- Covers a satellite receiver on top of a short mast on a drone.
- Datum: underside of the dish that carries the receiver, on the mast's axis; z up.
- Dish: 76.4 mm outside, its rim ending at z = 8. It has two screw bosses on opposite sides, for 2.2 mm tapping screws at z = 4.
- Receiver: 60 mm across, from z = 2 to 15, with its top edge rounded to 4 mm.
- Signals come from the whole sky, so nothing above the dish may block them.
- Rain must run off without getting in at the joint. Sun and propeller wash; no other load.
- It comes off for service with a screwdriver.
- Three on a craft, 300 a year.

Metal or carbon would shut out the satellites, so this is nylon. Three hundred a year with no load don't call for a mould; I sinter the cap from PA12 powder and paint it against sun and damp.

It is a dome with a straight skirt, 80 mm across and 23 mm high. The wall is 1.6 mm, which leaves 0.2 mm round the dish; in the crown it thins to about 1.5 towards the shoulder. The skirt reaches down to the dish's underside, so the joint faces the ground and rain drips off below it.

The crown is curved to shed water. Inside it clears the middle of the receiver by 6.4 mm, and its rounded edge by about 2. A 7 mm radius softens the shoulder. Two 2.4 mm holes at z = 4 take the screws from the sides, so there is no hole in the top.

The part in FreeCAD (millimetres):

```python
"""Antenna cap. The dish's underside, the brief's z = 0, is at z = 100 here."""

import math

import FreeCAD as App
import Part
from FreeCAD import Vector

HEAD_D, HEAD_Z, SKIRT_H, HEAD_TOP, HEAD_CORNER_R = 80, 100, 10, 123, 7
HEAD_WALL, HEAD_SCREW_Z = 1.6, 104


def polar(r, angle):
    a = math.radians(angle)
    return Vector(r * math.cos(a), r * math.sin(a), 0)


def round_z(z, r, angles):
    """Places on a cylinder about z that look outward."""
    return [(polar(r, a) + Vector(0, 0, z), polar(1, a)) for a in angles]


def drills(holes):
    return [Part.makeCylinder(d / 2, depth + 1, at - way * depth, way) for (at, way), d, depth in holes]


HEAD_SCREWS = round_z(HEAD_SCREW_Z, HEAD_D / 2, (90, 270))


def head_form(wall):
    r, eave = HEAD_D / 2 - wall, HEAD_Z + SKIRT_H + 3 - wall / 2
    top = HEAD_TOP - wall
    crown = top - eave
    dome_r = (r**2 + crown**2) / (2 * crown)
    corner_r = HEAD_CORNER_R - wall

    # The corner's arc touches the skirt and the dome from inside
    lean = math.asin((r - corner_r) / (dome_r - corner_r))  # from the z axis
    dome_c = Vector(0, 0, top - dome_r)
    corner_c = dome_c + Vector(math.sin(lean), 0, math.cos(lean)) * (dome_r - corner_r)
    mid = (lean + math.pi / 2) / 2

    apex = Vector(0, 0, top)
    skirt_end = Vector(r, 0, corner_c.z)
    corner_mid = corner_c + Vector(math.sin(mid), 0, math.cos(mid)) * corner_r
    dome_end = dome_c + Vector(math.sin(lean), 0, math.cos(lean)) * dome_r
    dome_mid = dome_c + Vector(math.sin(lean / 2), 0, math.cos(lean / 2)) * dome_r

    lines = Part.makePolygon([apex, Vector(0, 0, HEAD_Z), Vector(r, 0, HEAD_Z), skirt_end])
    corner = Part.Arc(skirt_end, corner_mid, dome_end).toShape()
    dome = Part.Arc(dome_end, dome_mid, apex).toShape()
    side = Part.Face(Part.Wire(lines.Edges + [corner, dome]))
    return side.revolve(Vector(0, 0, 0), Vector(0, 0, 1), 360)


skin, room = head_form(0), head_form(HEAD_WALL)
cap = skin.cut(room)
for drill in drills([(p, 2.4, 3) for p in HEAD_SCREWS]):
    cap = cap.cut(drill)

result = cap
Part.show(result)
```
